Inside a robot wrist, a 12 mm shaft runs in two 6901 ball bearings (12 × 24 × 6) in one plain bore of 24.02 mm. The first bearing rests against a shoulder in the bore. It must stay there, because it sets the mesh of a bevel gear. The second is bonded in place.

Design the piece that fills the 69 mm between the two outer rings and holds the first one against its shoulder. Datum: the face of the first bearing that points to the second. The only access is a radial M5 thread in the housing, 33 mm from that face, for a set screw with a 90° cone that ends in a flat tip 1.2 mm across.

The gear pushes the first bearing off its shoulder with about 20 N at peak. The piece must not touch the shaft or the inner rings, which turn and are 16 mm across. Grease, no dirt. 300 a year.

The screw comes in from the side, but the push is needed along the bore. A tube with an off-centre groove turns one into the other.

The groove starts 1.2 mm on the first bearing's side of the screw's axis and ends 1.8 mm on the far side. The cone therefore touches only the near edge. Its 45° flank drives the tube toward the first bearing and wedges that bearing against the shoulder. The groove is 1 mm deep, which leaves 1.48 mm of wall. The flank meets the edge when the flat tip is 0.6 mm down, so 0.4 mm stays free under it. A fully pointed cone would need 1.2 mm and strike the floor first, so the screw must have the flat tip.

The tube is 69 mm long and 23.96 mm outside, so it slides in the 24.02 mm bore. The 19 mm bore bears on the outer rings only and clears the inner rings by 1.5 mm all round.

The 20 N load asks nothing special of the material. Free-cutting steel 11SMnPb30 turns quickly from bar and is harder than aluminium under the cone.

The part in CadQuery (millimetres):

```python
"""Bearing spacer. The set screw's cone bears on one edge of its groove, and wedges it and the first bearing against the housing's shoulder."""

import cadquery as cq

LEAD = 0.5  # lead-in chamfer
PLAY = 0.04  # comes off each spigot

MITRE_BACK = 20
LAY_BEARING = (12, 24, 6)
LAY_SPAN = 75
LAY_SHIM = (8, 14, 1)
SPACER_GROOVE = (-1.2, 1.8, 1)
LAY_SEATS = (MITRE_BACK + LAY_SHIM[2], MITRE_BACK + LAY_SHIM[2] + LAY_SPAN)
LAY_SCREW_X = 60

r = (LAY_BEARING[1] - PLAY) / 2
length = LAY_SPAN - LAY_BEARING[2]
at = LAY_SCREW_X - LAY_SEATS[0] - LAY_BEARING[2]
near, far, depth = SPACER_GROOVE

groove = (
    cq.Workplane("XY", origin=(0, 0, at + near))
    .circle(r + 1)
    .circle(r - depth)
    .extrude(far - near)
)

result = (
    cq.Workplane("XY")
    .circle(r)
    .extrude(length)
    .faces("<Z or >Z")
    .edges()
    .chamfer(LEAD)
    .faces(">Z")
    .workplane()
    .hole(2 * (r - 2.48))
    .cut(groove)
)
```
